Nine leads cross a frame bar between a soldering robot's controller and its power supply (the two of 2.8 mm) and moving axes, and something must hold them there so that no pull reaches their plugs. The bar's flat top has a slot for M4 nuts along x, 9.25 mm wide at the surface, and 20 mm is free above it, but only 12.5 mm from x = 50 on, where the table's wheel bolts pass; the leads cross at right angles at x = 0, 4, 10, 16.5, 22, 27, 32, 37.5 and 42.5, with diameters of 2.8, 2.8, 6, 4, 4, 3, 4, 4 and 2.5 mm. If the 6 mm lead snags, the table's drive can pull it with 44 N; the yearly need is 150.

One bar over all nine leads needs only two screws. It is printed in ABS, solid and on its side, so the layers run along the bar and the pull of the screws bends it along them.

Each lead has its own groove, 0.4 mm shallower than the lead's diameter. The screws therefore squeeze every lead by the same amount, though they differ from 2.5 to 6 mm. Under a flat bar only the thickest would be held. The slot runs under the bar's middle, so each lead is pinched only on the 2.4 mm of flat at either end of its groove. Walls of 1.2 to 1.75 mm keep the leads apart.

The bar is 14 mm long in the direction of the leads and 9 mm high, which leaves 3.4 mm over the thickest one. Feet 2.5 mm thick reach past both ends, with 4.5 mm holes 58 mm apart for M4 screws into the slot. Whether the squeeze holds the 6 mm lead against 44 N is to be tested.

The part in CadQuery (millimetres):

```python
"""Lead clamp. The frame bar's top is z = 0 and the middle of its slot y = 0; x counts from the frame bar's middle, so the brief's x = 0 lies at x = -75 here. It takes the pull of the moving leads off their plugs."""

import cadquery as cq

CLEAR = {2.5: 2.7, 3: 3.4, 4: 4.5, 5: 5.5, 8: 8.5}  # clearance holes
LANES = {"plus": (-75, 2.8), "minus": (-71, 2.8), "bed": (-65, 6), "feed": (-58.5, 4), "x": (-53, 4), "x switch": (-48, 3), "z": (-43, 4), "y": (-37.5, 4),
         "y switch": (-32.5, 2.5)}  # x and diameter of the leads that cross the frame bar
LEAD_CLAMP_SCREWS, LEAD_CLAMP_FOOT, LEAD_SQUEEZE = (-83, -25), 2.5, 0.4
LOW = (True, True, False)

left, right = LEAD_CLAMP_SCREWS
middle = ((left + right) / 2, 0, 0)

foot = (
    cq.Workplane("XY", origin=middle)
    .box(right - left + 12, 14, LEAD_CLAMP_FOOT, centered=LOW)
    .edges("|Z").fillet(3)
)
bridge = (
    cq.Workplane("XY", origin=middle)
    .box(right - left - 9, 14, 9, centered=LOW)
    .edges("|Z").fillet(1)
)
part = foot.union(bridge)

for x, d in LANES.values():
    z = d / 2 - LEAD_SQUEEZE
    lane = (
        cq.Workplane("XZ")
        .moveTo(x - d / 2, 0)
        .lineTo(x - d / 2, z)
        .threePointArc((x, z + d / 2), (x + d / 2, z))
        .lineTo(x + d / 2, 0)
        .close()
        .extrude(7, both=True)
    )
    part = part.cut(lane)

screws = (
    cq.Workplane("XY")
    .pushPoints([(x, 0) for x in LEAD_CLAMP_SCREWS])
    .circle(CLEAR[4] / 2)
    .extrude(LEAD_CLAMP_FOOT)
)

result = part.cut(screws)
```
